- Carries a worker's left upper arm in front of the shoulder. He must be able to lift the arm straight out.
- Datum: the middle of the mounting face, x forward, y up, depth inboard.
- Mounting face: 48 long, 38 high, with M4 threads at (±18, ±9) for countersunk screws.
- Arm in work clothes: up to 90 mm across, lined with 4 mm of foam.
- A fixed shell surrounds the outboard side, with an inside radius of 58.5 about an axis along x, at y −14 and 55.5 deep. The scoop slides 32 each way in it and must not rub.
- Load: 65 N down at x 104, 130 in proof.
- Sweat, sun and rain; bare skin may touch the rim.
- 600 a year.

Lifting the arm out rules out a cuff, so this is an open trough: a wall on the outboard side, a round bottom, and a lip that ends 35° past the lowest point.

Its inside radius is 51, which leaves room for a 94 mm arm on the foam. The 4.5 mm wall then stands 3 mm off the shell. The loaded trough is estimated to sag 2.5 mm, so that gap is tight and must be tried.

Glass-filled PA6 gives the stiffness in one moulding. The trough is 224 mm long, from 30 behind the datum to 194 ahead. The outboard wall is highest at the mounting face, where the load enters, and steps down forward until only a narrow tongue under the arm is left.

The rim is rounded to 2 mm on the arm's side for the skin. The four screw holes run across the mould's draw, so they are drilled and countersunk in a jig instead of needing slides. The heads sit in the wall, above the foam, and all four are flush all round. The rear two set where the trough begins. Its rear edge leans forward with the draft, and is 7.8 from the middle of the upper rear hole and 8.8 from that of the lower; half a 9 mm countersink and the 2 mm round need 6.5. If the trough began only 27 behind the datum, 4.8 and 5.8 would be left, both countersinks would cut into the round, and the heads' edges would stand bare at the rim.

The part in build123d (millimetres):

```python
"""Left scoop. It is drawn as the right one and mirrored; in the result the middle of the mounting face is at (196, 0, 12), and z points inboard."""

import functools
import math
from build123d import *

DRAFT = 2
M4_CLEAR = 4.5
M4_SINK = 9
BAR_T = 8
KNOB_X = 196
CARRIAGE_WEB = 8
SCOOP_SCREWS = [(x, y) for x in (-18, 18) for y in (-9, 9)]
SCOOP_R, SCOOP_T, SCOOP_Y, SCOOP_LIP = 51, 4.5, -14, 35  # inside radius, wall, height of its middle, degrees past the bottom
SCOOP_WALL_Z = -BAR_T / 2 - CARRIAGE_WEB
SCOOP_Z = SCOOP_WALL_Z - SCOOP_T - SCOOP_R
SCOOP_ENDS, SCOOP_ROUND = (166, 390), 2  # its rim is round on the arm's side, and clears the rear screws' countersinks
SCOOP_EDGE = [(160, 24), (250, 24), (272, -13), (343, -13), (367, -53), (400, -54)]  # top edge of its outer wall; the tongue runs straight to its tip


def polar(radius, degrees):
    return Vector(radius * math.cos(math.radians(degrees)), radius * math.sin(math.radians(degrees)))


def trough(radius, x0, x1, top):
    """All that lies inside a U of that radius about the scoop's axis, whose legs lean apart."""
    with BuildPart() as body:
        with BuildSketch(Plane.YZ.offset(x0)):
            with BuildLine():
                lip = Vector(SCOOP_Y, SCOOP_Z) + polar(radius, 180 + SCOOP_LIP)
                ThreePointArc((SCOOP_Y, SCOOP_Z + radius), (SCOOP_Y - radius, SCOOP_Z), lip)
                Polyline(lip, lip + polar(150, 270 + SCOOP_LIP), (top, lip.Y - 150), (top, SCOOP_Z + radius), (SCOOP_Y, SCOOP_Z + radius))
            make_face()
        extrude(amount=x1 - x0, dir=(1, 0, 0))
    return body.part


@functools.cache
def scoop_blank():
    x0, x1 = SCOOP_ENDS
    room = trough(SCOOP_R, x0 - 6, x1 + 6, 61)
    with BuildPart() as scoop:
        add(trough(SCOOP_R + SCOOP_T, x0 - 5, x1 + 5, 60))
        add(room, mode=Mode.SUBTRACT)
        with BuildSketch(Plane.XY.offset(SCOOP_Z)) as side_view:
            Polygon(*SCOOP_EDGE, (SCOOP_EDGE[-1][0], 70), (SCOOP_EDGE[0][0], 70), align=None)
            fillet([v for v in side_view.vertices() if x0 < v.X < x1], 22)
        extrude(amount=200, both=True, mode=Mode.SUBTRACT)
        with BuildSketch(Plane.XZ.offset(SCOOP_R + SCOOP_T + 1 - SCOOP_Y)) as plan:
            lip = SCOOP_Z + polar(SCOOP_R + SCOOP_T, 180 + SCOOP_LIP).Y
            Polygon((x0, lip), (x1, lip), (x1, SCOOP_Z + 20), (x1 - 45, 5), (x0, 5), align=None)
            fillet(plan.vertices().group_by(Axis.X)[-1], 32)
            fillet(plan.vertices().group_by(Axis.X)[0].sort_by(Axis.Y)[0], 20)
        extrude(amount=-100, taper=DRAFT + 1, mode=Mode.INTERSECT)
        inner = [edge for face in scoop.faces() if room.distance_to(face.center()) < 0.01 for edge in face.edges()]
        fillet([edge for edge in inner if inner.count(edge) == 1], SCOOP_ROUND)
    return scoop.part


def make_right_scoop():
    with BuildPart() as scoop:
        add(scoop_blank())
        with Locations(*[Location((KNOB_X + x, y, SCOOP_WALL_Z - SCOOP_T), (180, 0, 0)) for x, y in SCOOP_SCREWS]):
            CounterSinkHole(M4_CLEAR / 2, M4_SINK / 2, depth=SCOOP_T + 1, counter_sink_angle=90)
    return scoop.part


piece = make_right_scoop()

with BuildPart() as mirrored:
    add(piece)
    mirror(about=Plane.XY, mode=Mode.REPLACE)

result = mirrored.part
```
